This leg carries one end of a drive wheel's axle. Measure from the axle's axis and the wheel's middle plane.

The wheel is 250 in diameter and 70 wide. The fork's top plate has its underside 286 above the axis. The leg's outer face must lie 60 from the middle plane, because a right-angle gearbox or a bearing cap bolts flat against it with four M8 screws on a 64 square. The gearbox reacts up to 200 N m.

A 6305 bearing (25 × 62 × 17) sits in the leg. On the gearbox side it is flush with the outer face and must be held against moving inward. A 40 mm spacer on the axle passes through to the wheel.

Worst load is 7.1 kN upward per leg. Stay at least 50 above the floor. It runs in water and grit. 96 a year, in pairs whose bearings must line up.

There are 25 mm between the wheel's side and the outer face. The bearing takes 17 of them, and a 3 mm lip behind it stops the outer ring, so the leg is 20 mm plate. That leaves 5 mm beside the wheel. The lip's 54 mm bore lets the spacer through.

The blank is laser-cut from S235, 120 wide, with its foot rounded 60 below the axis; that is 65 above the floor. It is welded to the top plate first. Only then are the 62 mm seat and the M8 threads machined, from the outer face, because welding would pull two finished seats out of line.

The threads go right through the 20 mm, and 10 mm of steel remains between each and the seat. At 200 N m each screw sees 200 / (4 × 0.045) = 1.1 kN. Through the seat, 7.1 kN on about 1,180 mm² is 6 MPa.

The model, in CadQuery:

```python
"""Fork leg."""

import cadquery as cq

WHEEL_D = 250
AXLE_Z = WHEEL_D / 2
AXLE_D = 25
LEG_T = 20
LEG_W = 120
AXLE_BEARING = (25, 62, 17)
FORK_Z = 411
WHEEL_DRIVE = (90, 80, 64, 8, AXLE_D, 80, 225)


def make_fork_leg():
    """The axle runs along z, the outer face is on top, and x points up the fork. The inner face is on z = 0, 40 from the wheel's middle plane."""
    w, (_, outside, wide) = LEG_W / 2, AXLE_BEARING
    return (
        cq.Workplane("XY", origin=(-w, 0, 0))
        .box(FORK_Z - AXLE_Z + w, LEG_W, LEG_T, centered=(False, True, False))
        .edges("|Z and <X")
        .fillet(w - 5)
        .faces(">Z")
        .workplane(origin=(0, 0, 0))
        .cboreHole(outside - 8, outside, wide)
        .edges(cq.selectors.NearestToPointSelector((0, 0, LEG_T)))
        .chamfer(0.5)
        .faces(">Z")
        .workplane(origin=(0, 0, 0))
        .rarray(WHEEL_DRIVE[2], WHEEL_DRIVE[2], 2, 2)
        .hole(8)
    )


result = make_fork_leg()
```
